- Closes the end of a robot joint and carries off about 2 W from the motor driver behind it.
- Datum: the housing's rim, 116 mm across.
- Three M3 screws at a radius of 53 mm, at 30°, 150° and 270°.
- A foam gasket, 114 mm outside, 96 inside and 1 mm thick, lies on the rim and wants to be squeezed by 30%.
- A heat-conducting bar ends 0.7 mm above the rim, 21.5 mm off the axis. On it lies a soft pad of 50 × 12 mm, 3 mm thick and 3 W/mK, to be squeezed by a fifth.
- A trim ring, 96 mm inside and 2.4 mm thick, lies on the edge under the screw heads; the middle should finish level with it.
- Spatter and dust outside; 900 a year.

The heat rules out plastic. I die-cast the cap in A380 aluminium and paint it; 900 a year of one small, thin shape can bear a die.

The heights follow from the neighbours. The pad, squeezed to 2.4 mm on a bar at 0.7, puts the cap's ceiling 3.1 mm above the rim. With a 1.5 mm wall the crown ends at 4.6, exactly where the trim ring does. Through the pad, 2 W cost 2 × 0.0024 / (3 × 0.0006) = 2.7 K.

Round the edge runs a lip 0.8 mm wide and 0.7 deep. It lands on the rim and stops the foam there at 30%. The screws pull 4.2 mm further in, with only foam under the cap, so hard turning would bow it and squeeze the foam more: turn them only until the lip lands all round. The crown is 95 mm across at its root, which leaves 0.5 mm inside the trim ring. Its root and the corner inside it have 0.5 mm radii, and the screws pass 3.4 mm holes.

Square sides on the crown, the hollow under it, the lip and the edge would drag in the die. So all of them have 2° of draft, narrowing toward the crown's top, and the die parts at the lip's foot. Over the crown's 2.4 mm that takes 0.08 mm off its radius, and the trim ring still fits; over the edge's 2.2 mm it takes as much, so the trim ring stands out 0.08 mm there. Inside the lip the narrowest place is 114.35 mm across, which still clears the foam's 114. Only the screw holes are straight: they are drilled after casting.

The part in FreeCAD (millimetres):

```python
"""Large cap. z = 0 is the flat underside that presses on the foam, 0.7 mm above the housing's rim; the crown points to +z."""

import math
import FreeCAD as App
import Part
from FreeCAD import Vector

Z = Vector(0, 0, 1)
CLEAR = {2.5: 2.9, 3: 3.4, 4: 4.5, 5: 5.5, 6: 6.6, 8: 9, 10: 11}
CAP_WALL = 1.5
CAP_ROOT = 0.5
RING_THICK = 2.4
GASKET_THICK = 0.7
CAP_LIP = 0.8
CAP_DRAFT = 2  # degrees; every cast side narrows toward the crown's top, and the die parts at the lip's foot
POST_ANGLES = (30, 150, 270)  # standoffs and cap screws

d = 116
ring_bore, cap_screw, cap_screw_r = 96, 3, 53


def polar(r, angle, z=0):
    return Vector(r * math.cos(math.radians(angle)), r * math.sin(math.radians(angle)), z)


def turned(points):
    """Revolves (radius, z) corners about the z axis."""
    corners = [Vector(r, 0, z) for r, z in points]
    return Part.Face(Part.makePolygon(corners + corners[:1])).revolve(Vector(0, 0, 0), Z, 360)


def cap_holes():
    return [Part.makeCylinder(CLEAR[cap_screw] / 2, CAP_WALL + 2, polar(cap_screw_r, a, -1)) for a in POST_ANGLES]


crown, top, slope = ring_bore / 2 - CAP_ROOT, CAP_WALL + RING_THICK, math.tan(math.radians(CAP_DRAFT))
crown_top = crown - RING_THICK * slope
inner_top = crown - CAP_WALL - RING_THICK * slope
chamfer = 0.3
draft = math.radians(CAP_DRAFT)

cap = turned([
    (crown - CAP_WALL, 0),
    (d / 2 - CAP_LIP - GASKET_THICK * slope, 0),
    (d / 2 - CAP_LIP, -GASKET_THICK),
    (d / 2, -GASKET_THICK),
    (d / 2 - (GASKET_THICK + CAP_WALL) * slope, CAP_WALL),
    (crown, CAP_WALL),
    (crown_top + chamfer * math.sin(draft), top - chamfer * math.cos(draft)),
    (crown_top - chamfer, top),
    (0, top),
    (0, RING_THICK),
    (inner_top, RING_THICK),
])

# the crown's root outside and its corner inside
roots = [e for e in cap.Edges if isinstance(e.Curve, Part.Circle)
         and any(abs(e.Curve.Radius - r) < 1e-4 and abs(e.Curve.Center.z - z) < 1e-4
                 for r, z in ((crown, CAP_WALL), (inner_top, RING_THICK)))]
cap = cap.makeFillet(CAP_ROOT, roots)

result = cap.cut(cap_holes())
Part.show(result)
```
